Datum: the centre of a heated plate's working face, 500 x 700 mm; x is the short way, positive to the front, where the operator stands; heights go up from the face.

- Covers the insulated back of the plate and keeps hands off it; 400 a year.
- Rests on four spacers, tops at 49 mm, at (±232, ±330), under M6 screws. At 220 C the hot plate has grown 1.8 mm towards each corner screw.
- Encloses insulation of 510 x 710 mm.
- Eight 13 mm hexagon standoffs pass through at x ±60, y ±86 and ±214. They carry the press force; the cover carries none.
- Two 37 mm washers at (0, ±150) rock by 2.8 degrees in its plane.
- Steel plates sit above, their undersides at 51 mm.
- The lower edge stays at least 5 mm above the face.
- An M20 conduit gland at (-195, 0); an M4 earth stud at (0, -110).

With no load to carry, a shallow tray of 1.2 mm DC01 will do, laser cut and folded, with no press tool. Its top surface comes to 50.2 mm, 0.8 under the steel plates. Sides 42 mm deep end 8.2 mm above the face, clear of the work.

The tray measures 526 x 716 mm and is set 5 mm to the rear. That leaves about 2 mm round the insulation at the front and sides.

Everything that moves or carries force gets air round it: 18 mm holes for standoffs that measure 15 across corners, and 44 mm for the rocking washers. The corner holes are slots, 7.5 mm wide and 1.5 mm longer, pointing away from the centre, so the hot plate can grow without buckling the sheet. With its 0.75 mm of play, an M6 screw can travel 2.25 mm outward in them; the plate needs 1.8 mm.

The corners are left open, with a 0.2 mm seam, since nothing needs sealing. A 20.5 mm hole takes the gland and a 4 mm hole the earth stud. Powder coat finishes it.

CAD program (CadQuery, mm):

```python
"""Cover. Its top surface lies on z = 0, which is 50.2 mm above the heated plate's working face."""

from math import atan2, degrees, hypot
import cadquery as cq

SHEET, BEND_R = 1.2, 1.2
LOOSE = {4: 5, 6: 7.5}  # in folded sheet
GLAND_HOLE = {12: 12.5, 20: 20.5}  # metric glands, EN 62444
SIDES = (-1, 1)
ARM_Y = 150
COVER_STUD_AT = (0, -110)
GROWTH = 1.5  # added length of the corner slots; with the screws' play it takes up the hot plate's growth
STANDOFF_HOLE = 18
COVER_X, COVER_Y, COVER_H, COVER_SHIFT, SEAM = 526, 716, 42, -5, 0.2
CORNER_SCREWS = [(i * 232, j * 330) for i in SIDES for j in SIDES]
SPREADER_HOLES = [(i * 60, j * 64) for i in SIDES for j in SIDES]
SPREADER_SCREWS = [(x, s * ARM_Y + y) for s in SIDES for x, y in SPREADER_HOLES]
HEAD_GLAND_X, SWIVEL_HOLE = -195, 44
UPRIGHT = (True, True, False)


def channel(width, depth, length):
    """Sheet folded to a U, with its web on z = 0 and its legs below; it runs along y."""
    base = cq.Workplane("XY", origin=(0, 0, -depth))
    outside = base.box(width, length, depth, centered=UPRIGHT).edges("|Y and >Z").fillet(BEND_R + SHEET)
    inside = (
        base.box(width - 2 * SHEET, length, depth - SHEET, centered=UPRIGHT)
        .edges("|Y and >Z")
        .fillet(BEND_R)
    )
    return outside.cut(inside)


fold = BEND_R + SHEET


def folded_sides(width, length):
    """Channel whose legs reach on to the corner seams below the folds."""
    legs = (
        cq.Workplane("XY", origin=(0, 0, -COVER_H))
        .pushPoints([(s * (width - SHEET) / 2, 0) for s in SIDES])
        .box(SHEET, length - 2 * (SHEET + SEAM), COVER_H - fold - SHEET, centered=UPRIGHT)
    )
    return channel(width, COVER_H, length - 2 * fold).union(legs)


cover = (
    folded_sides(COVER_X, COVER_Y)
    .union(folded_sides(COVER_Y, COVER_X).rotate((0, 0, 0), (0, 0, 1), 90))
    .translate((COVER_SHIFT, 0, 0))
)

for d, places in ((STANDOFF_HOLE, SPREADER_SCREWS), (SWIVEL_HOLE, [(0, s * ARM_Y) for s in SIDES]),
                  (GLAND_HOLE[20], [(HEAD_GLAND_X, 0)]), (4, [COVER_STUD_AT])):
    cover = cover.cut(cq.Workplane("XY").pushPoints(places).circle(d / 2).extrude(-SHEET))

for x, y in CORNER_SCREWS:
    outward = 1 + GROWTH / 2 / hypot(x, y)
    slot = (
        cq.Workplane("XY")
        .center(x * outward, y * outward)
        .slot2D(GROWTH + LOOSE[6], LOOSE[6], degrees(atan2(y, x)))
        .extrude(-SHEET)
    )
    cover = cover.cut(slot)

result = cover
```
